At a robot's elbow a gearmotor drives a worm, and the forearm is a square tube that slides over the motor. One piece must join gearbox, motor and tube. z runs from the gearbox's face into the tube, in mm.

- Gearbox: its face lies 48 from the elbow's axis. Four M4 threads on a 31 square round the worm. The worm's 35 mm bearing stands out 2, with a 0.3 shim on it.
- Gearmotor: 36 across, front face at z 12, centring boss 20, four M3 on a 28 circle.
- Tube: 45 square outside, 39 inside. Its end rests on the gearbox. M5 screws enter the middle of each side at z 6.
- Peak moment 110 N m. The load hangs 657 from the elbow, and the tube should not wobble there.
- The tube must come off with hand tools and leave the motor in place.
- 150 a year.

The play between plate and tube shows at the load, so length matters. The plate is 38.8 mm square in a 39 mm tube. If it were only its 12 mm base, that 0.2 mm could tilt the load by 0.2 / 12 × (657 - 48) = 10 mm. I extend it to a 42 mm spigot, which brings this down to 3 mm.

The motor has to lie inside that spigot, so a 36.4 mm bore runs from z 12 to the end. The flats are then only 1.2 mm thick. The corners stay solid and hold the long M4 screws, whose heads clear the motor by 0.4 mm.

The base does the rest. A recess 2.3 mm deep holds bearing and shim, counterbores hide the motor's screws, and the sides are tapped M5 for the tube. With those four screws out, the tube slides off.

It is milled from a block of 6061-T6, since bores, recess and square must share one axis.

CAD program (build123d, mm):

```python
"""Elbow motor plate."""

import math
from types import SimpleNamespace as Sizes
from build123d import *

LEAD_ANGLE, WHEEL_TEETH = 5, 36
NOSE_PLAY = 0.03  # play of the worm's far end in its bearing; this plate does not use it
BIG = Sizes(module=2, face=18, half=22.5, rim=48, room=40, end=48, screw_r=43.5, cover_angles=(330, 30, 90, 150, 210), flange=3, boss=60, boss_top=29, inner_boss=56,
            bearing=(25, 47, 12), bearing_in=12, seal=(30, 40, 4), hub=42, hub_top=40, hub_screw=4, hub_r=15, hexagon=19, key=(8, 7, 22, 4),
            ring=(58, 68, 6), reader=Sizes(d=6, z=13, length=13.2), worm_bearing=(15, 35, 11), nose_bearing=(15, 35, 11), worm_front=26, shim=25, thread=30, neck=17.8, collar=None, cross_hole=4.5, cross_x=29.5,
            motor=Sizes(d=36, tail=35, length=108, boss=20, circle=28, screw=3, screws=4, shaft=8, reach=31, key=Sizes(w=3, to=5.4, start=13, length=18)))
SMALL = Sizes(module=1.25, face=12, half=20, rim=32, room=25, end=37, screw_r=28.5, cover_angles=range(0, 360, 60), flange=2.5, boss=None, boss_top=22.5, inner_boss=34,
              bearing=(15, 28, 7), bearing_in=10, seal=(18, 24, 4), hub=30, hub_top=29, hub_screw=3, hub_r=11, hexagon=11, key=(5, 5, 16, 3),
              ring=(36, 42, 6), reader=Sizes(d=5, z=9, length=13), worm_bearing=(10, 22, 6), nose_bearing=(8, 22, 7), worm_front=17.5, shim=16, thread=20, neck=11.1, collar=13, cross_hole=3, cross_x=28,
              motor=Sizes(d=26, tail=25, length=100, boss=14, circle=20, screw=2, screws=4, shaft=6, reach=21, key=Sizes(w=2, to=4, start=11, length=10)))
for joint in (BIG, SMALL):
    joint.worm_r = joint.module / math.sin(math.radians(LEAD_ANGLE)) / 2
    joint.wheel_r = joint.module * WHEEL_TEETH / math.cos(math.radians(LEAD_ANGLE)) / 2
    joint.lead = math.pi * joint.module / math.cos(math.radians(LEAD_ANGLE))
    joint.centres = round(joint.worm_r + joint.wheel_r, 1)
    joint.worm_rear = joint.end + 2 - joint.worm_bearing[2]
    joint.journal = joint.worm_bearing[0] + 0.01
    joint.nose_journal, joint.worm_nose = joint.nose_bearing[0] - NOSE_PLAY, joint.worm_front + joint.nose_bearing[2]
    joint.keyway = joint.bearing[0] / 2 + joint.key[1] - joint.key[3] + 0.3
    joint.bearing_out = joint.bearing_in + joint.bearing[2]
SHIM_T = 0.3
TUBE = 45
TUBE_WALL = 3
MOTOR_PLATE_T = 12
MOTOR_PLATE_SCREW = 15.5
ELBOW_SPIGOT = 42
WRIST_READER_WAY = (9, -15.6)
CLEAR = {2: 2.4, 3: 3.4, 4: 4.5, 5: 5.5, 6: 6.6, 8: 9}
PX = (1, 0, 0)
NX = (-1, 0, 0)
PY = (0, 1, 0)
NY = (0, -1, 0)
PZ = (0, 0, 1)
FOOT = (Align.CENTER, Align.CENTER, Align.MIN)
CUT = Mode.SUBTRACT


def polar(r, angle, centre=(0, 0)):
    return centre[0] + r * math.cos(math.radians(angle)), centre[1] + r * math.sin(math.radians(angle))


def ring(r, count, start=0):
    return [polar(r, start + 360 * k / count) for k in range(count)]


def level(spots, z, centre=(0, 0)):
    return [(centre[0] + x, centre[1] + y, z) for x, y in spots]


def normals(wheels):
    """The outward direction of each straight run of a band laid clockwise round (x, y, r); a negative r is a hollow."""
    runs = zip(wheels, wheels[1:] + wheels[:1])
    return [math.degrees(math.atan2(b[1] - a[1], b[0] - a[0]) + math.acos((a[2] - b[2]) / math.dist(a[:2], b[:2]))) for a, b in runs]


def wrap(wheels, z=0):
    """The face inside that band."""
    out, edges = normals(wheels), []
    for k, (x, y, r) in enumerate(wheels):
        after = wheels[(k + 1) % len(wheels)]
        sweep = (out[k - 1] - out[k]) % 360 if r > 0 else -((out[k] - out[k - 1]) % 360)
        if r:
            edges.append(Edge.make_three_point_arc(*((*polar(r, out[k] + sweep * f, (x, y)), z) for f in (1, 0.5, 0))))
        edges.append(Edge.make_line((*polar(r, out[k], (x, y)), z), (*polar(after[2], out[k], after), z)))
    return Face(Wire(edges))


def prism(face, z0, z1, mode=Mode.ADD, plane=Plane.XY):
    """Extrudes a face drawn in XY from z0 to z1 of the plane."""
    extrude(plane.offset(z0).location * face, amount=z1 - z0, dir=plane.z_dir, mode=mode)


def rounded(x0, x1, y0, y1, r):
    return wrap([(x0 + r, y1 - r, r), (x1 - r, y1 - r, r), (x1 - r, y0 + r, r), (x0 + r, y0 + r, r)])


def rod(spots, way, d, length, mode=Mode.ADD):
    with Locations([Plane(spot, z_dir=way) for spot in spots]):
        Cylinder(d / 2, length, align=FOOT, mode=mode)


def drill(spots, way, d, depth):
    rod(spots, way, d, depth, CUT)


def motor_screws(motor):
    return ring(motor.circle / 2, motor.screws, 180 / motor.screws)


MOTOR_PLATE_SCREWS = [(i * MOTOR_PLATE_SCREW, j * MOTOR_PLATE_SCREW) for i in (-1, 1) for j in (-1, 1)]
FOUR_WAYS = (PX, PY, NX, NY)
j = BIG
length = ELBOW_SPIGOT
tube_screws = FOUR_WAYS

half = TUBE / 2 - TUBE_WALL - 0.1
with BuildPart() as plate:
    prism(rounded(-half, half, -half, half, 2), 0, length)
    drill([(0, 0, MOTOR_PLATE_T)], PZ, j.motor.d + 0.4, length)
    drill([(0, 0, 0)], PZ, j.worm_bearing[1] + 0.02, 2 + SHIM_T)
    drill([(0, 0, 0)], PZ, j.motor.boss + 0.1, MOTOR_PLATE_T)
    drill(level(MOTOR_PLATE_SCREWS, 0), PZ, CLEAR[4], length)
    drill(level(motor_screws(j.motor), 0), PZ, CLEAR[j.motor.screw], MOTOR_PLATE_T)
    drill(level(motor_screws(j.motor), 0), PZ, 1.8 * j.motor.screw + 0.6, 6)
    for way in tube_screws:
        drill([(0, 0, MOTOR_PLATE_T / 2)], way, 5, half)
    if j is SMALL:
        drill([(*WRIST_READER_WAY, 0)], PZ, 4, length)

result = plate.part
```
